This part is the floor and both sides of a 32 kg benchtop wire stripper's case; x runs from the middle, y back from the front plate's face, z up from the bench. It stands on 20 mm feet at x ±171, y 31/320, and carries a tray (M4 at x 0/±140, y 175/327), a 120 mm fan on the right at y 86, z 87, with a wire finger guard outside, and in each side a handle, 88×32 mm at y 161, z 177, that lifts 160 N. The front plate's back lies at y 8 (M5 at x 0/±142, z 30; M4 at x ±185, z 157/187; two 4 mm pins at x ±70, z 30, stand 5 mm out of it and carry it while it is screwed on), the rear cover at y 348.5 (M4 at x ±70, z 30; x ±185, z 70/210), and the 390 mm wide lid at z 260.5 (M4 at x ±185, y 215), falling 16° forward of y 172; mains inside calls for earthing; 500 a year, dry workshops.

Two handles in the sides lift the whole machine, so I fold floor and sides from one sheet. The lower corners are then bends, with no joint to carry the load. At 500 a year, laser cutting and bending 1.5 mm DC01 needs no press tool of its own.

Each handle bears on the upper edge of its cut-out with 160 / (88 × 1.5) = 1.2 N/mm², so the sheet needs no doubler there.

Flanges 17.5 mm wide are turned in along the edges. They stiffen the sides and give the front plate, rear cover and lid flat faces to be screwed to. The upper edge follows the lid's 16° slope, and short tongues close the corners between the flanges.

The fan blows through one round opening of 112 mm, with its four screws outside it. They also hold the finger guard, without which a hand could reach the blades. The sheet is powder coated. Paint insulates, so the earth point on the floor is masked.

The part in build123d (millimetres):

```python
"""Base. Floor and both sides from one sheet, with flanges turned in all round."""

from math import cos, radians, sin, tan
from build123d import *

RIGHT = (1, 0, 0)
CLEARANCE = {3: 3.4, 4: 4.5, 5: 5.5, 6: 6.6}
CLINCH = {3: (4.2, 6.3, 1.5), 4: (5.4, 7.9, 2), 5: (6.4, 8.7, 2), 6: (8.7, 11, 4)}  # hole, body, height
DOWEL_D = 4
CASE_W, CASE_D, CASE_TOP = 390, 350, 262
SHEET, BEND_R = 1.5, 1.5
FLANGE, FLANGE_GAP, CORNER_L, CORNER_GAP = 17.5, 0.5, 20, 0.3
FOOT_H = 20
FEET = [(x, y) for x in (-171, 171) for y in (31, 320)]
FLOOR = FOOT_H + SHEET
REAR_Y = CASE_D - SHEET
PLATE_T = 8
SLOPE, KNEE_Y = 16, 172
BROW_Z = CASE_TOP - (KNEE_Y - PLATE_T) * tan(radians(SLOPE))
SCREW_INSET = 10
SILL_Z, REAR_SCREW_X = FOOT_H + SCREW_INSET, CASE_W / 2 - SCREW_INSET
SILL_SCREWS = [(x, SILL_Z) for x in (-142, 0, 142)]
SILL_DOWELS = [(x, SILL_Z) for x in (-70, 70)]
SIDE_SCREWS = [(x, z) for x in (-REAR_SCREW_X, REAR_SCREW_X) for z in (157, 187)]  # tie the sides to the back of the front plate
COVER_STUDS = [(x, 215) for x in (-REAR_SCREW_X, REAR_SCREW_X)]  # tie the sides to the cover above the handles
COVER_STUD_HOLE = 6
BROW_LIP_Z = 197  # lower edge of the cover's front lip
REAR_BASE_SCREWS = [(x, z) for x in (-REAR_SCREW_X, REAR_SCREW_X) for z in (70, 210)] + [(x, SILL_Z) for x in (-70, 70)]
HANDLE_AT = (161, 177)
HANDLE_CUTOUT = (88, 32)
SPARE_SIDE_HOLES = [(287, 234), (320, 234), (257, 192), (271, 192)]  # for an air filter and regulator
FAN_AT, FAN_OPENING = (86, 87), 112
FAN_PITCH = 105
TUBE_X = 45
LEVER_END = (-36, -28)
SOLENOID_SIZE = (40, 44, 40)
SOLENOID_X, SOLENOID_Y = TUBE_X + LEVER_END[0], PLATE_T + SOLENOID_SIZE[1] / 2
TRAY_FRONT = 186
TRAY_BACK = 316
TRAY_SCREWS = [(x, y) for x in (-140, 0, 140) for y in (TRAY_FRONT - 11, TRAY_BACK + 11)]
TRAY_MID = (TRAY_FRONT + TRAY_BACK) / 2
CUTOUT_PLAY = 0.2
FLOOR_EARTH_AT = (-55, 146)
EARTH_STUD_D = 4
P_CLIP_REACH = 9
SIDE_P_CLIP = (TRAY_MID - P_CLIP_REACH, 110)
ON = (Align.CENTER, Align.CENTER, Align.MIN)
UNDER = (Align.CENTER, Align.CENTER, Align.MAX)
SLOPE_PLANE = Plane((0, PLATE_T, BROW_Z), RIGHT, (0, -sin(radians(SLOPE)), cos(radians(SLOPE))))


def across(y):
    """The plane of x and z at this y; it faces the operator."""
    return Plane.XZ.offset(-y)


def beside(x):
    """The plane of y and z at this x; it faces right."""
    return Plane.YZ.offset(x)


def level(z):
    return Plane.XY.offset(z)


def outline(*corners):
    """A face through the corners (u, v) or (u, v, radius)."""
    points = [c[:2] for c in corners]
    if sum(a[0] * b[1] - a[1] * b[0] for a, b in zip(points, points[1:] + points[:1])) < 0:
        points.reverse()
    with BuildSketch(mode=Mode.PRIVATE) as sketch:
        Polygon(*points, align=None)
        for u, v, radius in (c for c in corners if len(c) == 3 and c[2]):
            fillet(sketch.vertices().sort_by_distance((u, v, 0))[0], radius)
    return sketch.sketch


def span(u0, u1, v0, v1, radius=0):
    return outline((u0, v0, radius), (u1, v0, radius), (u1, v1, radius), (u0, v1, radius))


def folded(points, thickness=SHEET, radius=BEND_R):
    """The section of a folded sheet: one face runs through the points, and the metal lies to its left."""
    path = [Vector(p) for p in points]
    normals = [Vector(a.Y - b.Y, b.X - a.X).normalized() for a, b in zip(path, path[1:])]
    near, far = [], []
    for point, before, after in zip(path, normals[:1] + normals, normals + normals[-1:]):
        turn = before.cross(after).Z
        radii = (0, 0) if abs(turn) < 1e-9 else (radius + thickness, radius) if turn > 0 else (radius, radius + thickness)
        other = point + (before + after) * (thickness / (1 + before.dot(after)))
        near.append((point.X, point.Y, radii[0]))
        far.append((other.X, other.Y, radii[1]))
    return outline(*near, *reversed(far))


def drill(plane, points, d, depth):
    """Holes into the face that the plane lies on; a negative depth, into a face that looks the other way."""
    with Locations(*[plane.location * Pos(*p) for p in points]):
        Cylinder(d / 2, abs(depth), align=UNDER if depth > 0 else ON, mode=Mode.SUBTRACT)


def square(pitch, centre=(0, 0)):
    return [(centre[0] + u * pitch / 2, centre[1] + v * pitch / 2) for u in (-1, 1) for v in (-1, 1)]


half, bend, top, lap = CASE_W / 2, SHEET + BEND_R, CASE_TOP - SHEET, FLANGE / 2
with BuildPart() as part:
    # the right half: floor, and the side up to its bends
    extrude(across(REAR_Y - bend) * folded([(0, FOOT_H), (half, FOOT_H), (half, top - bend)]), REAR_Y - PLATE_T - 2 * bend)
    # tongues that close the corners beside the cover's lips
    extrude(beside(half) * span(PLATE_T + SHEET + CORNER_GAP, CORNER_L, BROW_LIP_Z + 1, top - bend), -SHEET)
    extrude(beside(half) * span(REAR_Y - CORNER_L, REAR_Y - SHEET - CORNER_GAP, CASE_TOP - FLANGE + 1, top - bend), -SHEET)
    split(bisect_by=SLOPE_PLANE.offset(-SHEET - bend), keep=Keep.BOTTOM)
    # flanges under the cover
    extrude(across(REAR_Y - CORNER_L) * folded([(half, top - lap), (half, top), (half - FLANGE, top)]), REAR_Y - CORNER_L - KNEE_Y - 2)
    up_slope, slope_length = Plane(SLOPE_PLANE.location * across(CORNER_L).location), (KNEE_Y - PLATE_T) / cos(radians(SLOPE))
    extrude(up_slope * folded([(half, -SHEET - lap), (half, -SHEET), (half - FLANGE, -SHEET)]), CORNER_L + 2.5 - slope_length)
    # flanges behind the front plate and the rear cover
    start, reach = FOOT_H + bend + 1, half - FLANGE - FLANGE_GAP
    extrude(level(start) * folded([(half - FLANGE, PLATE_T), (half, PLATE_T), (half, PLATE_T + lap)]), BROW_LIP_Z - FLANGE_GAP - start)
    extrude(level(start) * folded([(half, REAR_Y - lap), (half, REAR_Y), (half - FLANGE, REAR_Y)]), CASE_TOP - FLANGE - FLANGE_GAP - start)
    extrude(beside(0) * folded([(PLATE_T, FOOT_H + FLANGE), (PLATE_T, FOOT_H), (PLATE_T + lap, FOOT_H)]), reach)
    extrude(beside(0) * folded([(REAR_Y - lap, FOOT_H), (REAR_Y, FOOT_H), (REAR_Y, FOOT_H + FLANGE)]), reach)
    with BuildSketch(beside(half)):
        with Locations(HANDLE_AT):
            RectangleRounded(*HANDLE_CUTOUT, 1)
    extrude(amount=-SHEET, mode=Mode.SUBTRACT)
    mirror(about=Plane.YZ)
    drill(beside(half), [FAN_AT], FAN_OPENING, SHEET)
    drill(beside(half), square(FAN_PITCH, FAN_AT), CLEARANCE[4], SHEET)
    drill(beside(half), SPARE_SIDE_HOLES, 4, SHEET)
    drill(beside(-half), [SIDE_P_CLIP], CLEARANCE[3], -SHEET)
    drill(level(FLOOR), FEET, CLINCH[5][0], SHEET)
    drill(level(FLOOR), TRAY_SCREWS, CLEARANCE[4], SHEET)
    drill(level(FLOOR), [FLOOR_EARTH_AT], EARTH_STUD_D, SHEET)
    drill(level(FLOOR), [(SOLENOID_X, SOLENOID_Y)], CLEARANCE[4], SHEET)  # for the key that aims the guide tube
    drill(across(PLATE_T), SILL_SCREWS, CLINCH[5][0], SHEET)
    drill(across(PLATE_T), SILL_DOWELS, DOWEL_D + CUTOUT_PLAY, SHEET)
    drill(across(PLATE_T), SIDE_SCREWS, CLEARANCE[4], SHEET)
    drill(level(top), COVER_STUDS, COVER_STUD_HOLE, SHEET)
    drill(across(REAR_Y), REAR_BASE_SCREWS, CLINCH[4][0], -SHEET)

result = part.part
```
